A loose parts cart is pulled by a hinged loop of 12 mm steel rod. At each foot of the loop an eye takes the hinge bolt. Datum: bolt axis, and the middle of the eye's length.

- One M8 bolt runs through both eyes and the cart's hinge block.
- A nylon washer, 16 mm across, lies between each eye and the block. The bolt clamps it, and its friction must hold the loop upright.
- The rod comes down onto the eye at the middle of its length, 6.7 degrees off square to the bolt.
- Pull by hand: about 150 N, shared by the two eyes.
- It swings through some 130 degrees.
- The loop is painted.
- 400 a year.

The pull is small: 75 N on an 8.5 x 20 mm bore is under 0.5 MPa. The weld and the friction face decide the sizes.

The eye is a ring of S235 bright bar, 25 mm across and 20 mm long. That leaves 4 mm on each side of the 12 mm rod for the weld, and a wall of about 8 mm under it. S235 welds readily to the steel rod.

Turning gives flat ends square to the bore, so the washer bears evenly. With 0.5 mm chamfers the flat still runs from 9.5 to 24 mm, so the washer is backed right out to its 16 mm edge.

Paint in the clamped joint would creep and loosen it. Flanged plugs therefore keep the powder out of the bore and off both end faces.

The part in OpenSCAD (millimetres):

```openscad
// Drawbar eye. The bolt's axis is z; one end face lies on z = 0, so the brief's datum is at z = 10.

$fn = 96;

EYE_D = 25;
EYE_L = 20;
EYE_BORE = 8.5;

// A turned piece, from (diameter, z) corners.
module turned(profile) {
    rotate_extrude()
        polygon([for (p = profile) [p[0] / 2, p[1]]]);
}

// A plain turned ring with all four edges chamfered.
function sleeve_profile(outer, bore, length, edge = 0.5) = [
    [bore + 2 * edge, 0], [outer - 2 * edge, 0], [outer, edge], [outer, length - edge], [outer - 2 * edge, length],
    [bore + 2 * edge, length], [bore, length - edge], [bore, edge]
];

EYE_PROFILE = sleeve_profile(EYE_D, EYE_BORE, EYE_L);

turned(EYE_PROFILE);
```
